This piece joins a folding two-leaf truss to a ball, so that a quadcopter's gripper can tilt 15 degrees. The datum is the 1 mm rod on which both leaves hinge. The ball is 4.5 mm, centred 3 mm below the rod, on a 2 mm neck; its 3.2 mm barrel must go in from above. A foam ring of 13 mm presses up at 5.4 mm below the rod. On each side the leaves' knuckles, 2.9 mm across, fill the rod from 3.5 to 9.7 mm off centre. Beyond them, plates 1 mm thick with inner faces 20 mm apart have upright slots 4 mm wide. When the truss shuts, the slots' ends strike this piece 1.6 mm above the rod with up to 70 N in all. Hanging load is 10 N. Ten are built a year.

The shape is a cup in the middle with an arm to each slotted plate. It has a spherical seat, cross holes and thin arms, so at ten a year I print it in PA12 powder and drill only the rod's holes, from both ends.

The cup is 6.4 mm outside and 4.7 mm inside. Its floor opens at 3.5 mm, which passes the barrel but holds the ball. The hinge rod crosses 0.25 mm above the ball and shuts it in. A flange of 13 x 0.8 mm bears on the foam.

The arms run under the knuckles, 0.5 mm clear, and end in tongues 3.7 mm wide that slide in the slots. Each takes 35 N at 10.5 mm from the centre. Where the arm leaves the cup it is 3.45 mm deep, and 35 x 7.3 N mm there gives 35 MPa without counting the flange. PA12 bears that, with a modest margin.

The model, in CadQuery:

```python
"""Yoke. The apex rod lies along Y through the origin, and shuts the ball in its cup."""

import cadquery as cq

WALL = 0.8  # thinnest printed wall
BALL_D = 4.5
BALL_BARREL = (3.2, 4.2)
BALL_DROP = 3  # below the apex
FOAM_JOINT = (13, 4.5, 6)  # outside, bore, free height; firm foam, which the rebound spring squeezes by 0.4
ROD_D = 1
ROD_SNUG = ROD_D + 0.05
KNUCKLE_D = 2.9
YOKE_D = 6.4
YOKE_DEPTH = 5.4
TONGUE = (3.7, 1.6, 3.4)  # width, above and below the apex
CHEEK_Y = 10
CHEEK_T = 1

width, above, below = TONGUE
cup, neck = BALL_D / 2 + 0.1, BALL_BARREL[0] / 2 + 0.15

half = [
    (CHEEK_Y, -KNUCKLE_D / 2 - 0.5),
    (CHEEK_Y, above),
    (CHEEK_Y + CHEEK_T, above),
    (CHEEK_Y + CHEEK_T, -below),
    (CHEEK_Y, -below),
    (FOAM_JOINT[0] / 2 - 0.5, -YOKE_DEPTH),
]
tongue = (
    cq.Workplane("YZ")
    .polyline([(-y, z) for y, z in half] + half[::-1])
    .close()
    .extrude(width / 2, both=True)
)

base = cq.Workplane("XY", origin=(0, 0, -YOKE_DEPTH))
ball = cq.Workplane("XY", origin=(0, 0, -BALL_DROP))
rod = cq.Workplane("XZ").circle(ROD_SNUG / 2).extrude(CHEEK_Y + CHEEK_T + 1, both=True)

yoke = (
    base.circle(YOKE_D / 2)
    .extrude(above + YOKE_DEPTH)
    .union(base.circle(FOAM_JOINT[0] / 2).extrude(WALL))  # it bears on the foam joint
    .union(tongue)
    .cut(ball.sphere(cup))
    .cut(ball.circle(cup).extrude(BALL_DROP + above))
    .cut(ball.circle(neck).extrude(-YOKE_DEPTH))
    .cut(rod)
)

result = yoke
```
